Heat from a 1000 W quartz lamp should reach the wafers in a vacuum jar and not the jar's wall. Design the reflector for it.

Datum: the shelf's top, under the middle of the lamp. The lamp is 10 thick and lies level, its axis 18 above the shelf. Its two holders, 16 across, stand 160 apart. The shelf has two M4 threads under the lamp, 45 to each side of its middle. Wafers pass above and toward the jar's axis. The wall is on the other side, where a ring also crosses 40 above the shelf.

The part is fitted before the lamp, gets very hot at 5e-8 mbar, and is blasted clean. Two lamps a machine, so 50 a year.

The light has to go up and inward, so the reflector is a lopsided trough. It is bent from 0.8 mm 304 sheet, which stands heat, vacuum and blasting.

The outer side rises to 28, which is 10 above the lamp's axis and 12 under the ring. Along its length it stops the direct light from the lamp's axis to the wall, up to 27° above level. The inner side ends at 14, under the axis, so the way to the wafers is open.

Between them is a flat 16 wide, with two 4.5 holes for the M4 screws; a driver reaches them from above before the lamp goes in. The sides lean out, and the nearer one stays more than 8 from the glass.

At 130 long it ends 7 short of each holder, so it can grow with the heat without pushing on the ceramic.

The model, in build123d:

```python
"""Lamp reflector."""

from math import hypot
from build123d import *

REFLECTOR_SPAN = 90
X, Y, Z = Vector(1, 0, 0), Vector(0, 1, 0), Vector(0, 0, 1)
CUT = Mode.SUBTRACT
SKETCH_PLANES = {"x": (Plane.YZ, X), "y": (Plane.XZ, Y), "z": (Plane.XY, Z)}


def outline(points, plane=Plane.XY):
    """A sketch through (u, v) corners; a third number rounds that corner."""
    with BuildSketch(plane) as sketch:
        Polygon(*[p[:2] for p in points], align=None)
        for radius in sorted({p[2] for p in points if len(p) == 3}):
            fillet([corner for corner in sketch.vertices() if any(p[2:] == (radius,) and hypot(corner.X - p[0], corner.Y - p[1]) < 1e-4 for p in points)], radius)
    return sketch.sketch


def sketch_plane(axis, at):
    plane, way = SKETCH_PLANES[axis]
    return Plane(way * at, x_dir=plane.x_dir, z_dir=plane.z_dir)


def prism(points, start, end, axis="z", mode=Mode.ADD):
    """Extrudes an outline along an axis. Points are (y, z) along x, (x, z) along y and (x, y) along z."""
    extrude(outline(points, sketch_plane(axis, start)), end - start, dir=SKETCH_PLANES[axis][1], mode=mode)


def boss(d, start, end, at=((0, 0),), axis="z", mode=Mode.ADD):
    with BuildSketch(sketch_plane(axis, start)) as sketch:
        with Locations(*at):
            Circle(d / 2)
    extrude(sketch.sketch, end - start, dir=SKETCH_PLANES[axis][1], mode=mode)


def holes(d, start, end, at=((0, 0),), axis="z"):
    boss(d, start, end, at, axis, CUT)


def strip(points, t, r):
    """The section of a bent sheet: points run along one face, the metal lies to their left, r is the inside radius."""
    ways = [(Vector(*b) - Vector(*a)).normalized() for a, b in zip(points, points[1:])]
    near, far = [], []
    for p, before, after in zip(points, ways[:1] + ways, ways + ways[-1:]):
        q = Vector(*p) + Z.cross(before + after) * (t / (1 + before.dot(after)))
        turn = before.cross(after).Z
        radii = ((), ()) if abs(turn) < 1e-9 else ((r + t,), (r,)) if turn > 0 else ((r,), (r + t,))
        near.append((*p, *radii[0]))
        far.append((q.X, q.Y, *radii[1]))
    return near + far[::-1]


REFLECTOR_SCREWS = [(-REFLECTOR_SPAN / 2, 0), (REFLECTOR_SPAN / 2, 0)]

with BuildPart() as part:
    prism(strip([(-20, 14), (-8, 0), (8, 0), (20, 28)], 0.8, 1), -65, 65, "x")
    holes(4.5, 0, 0.8, REFLECTOR_SCREWS)

result = part.part
```
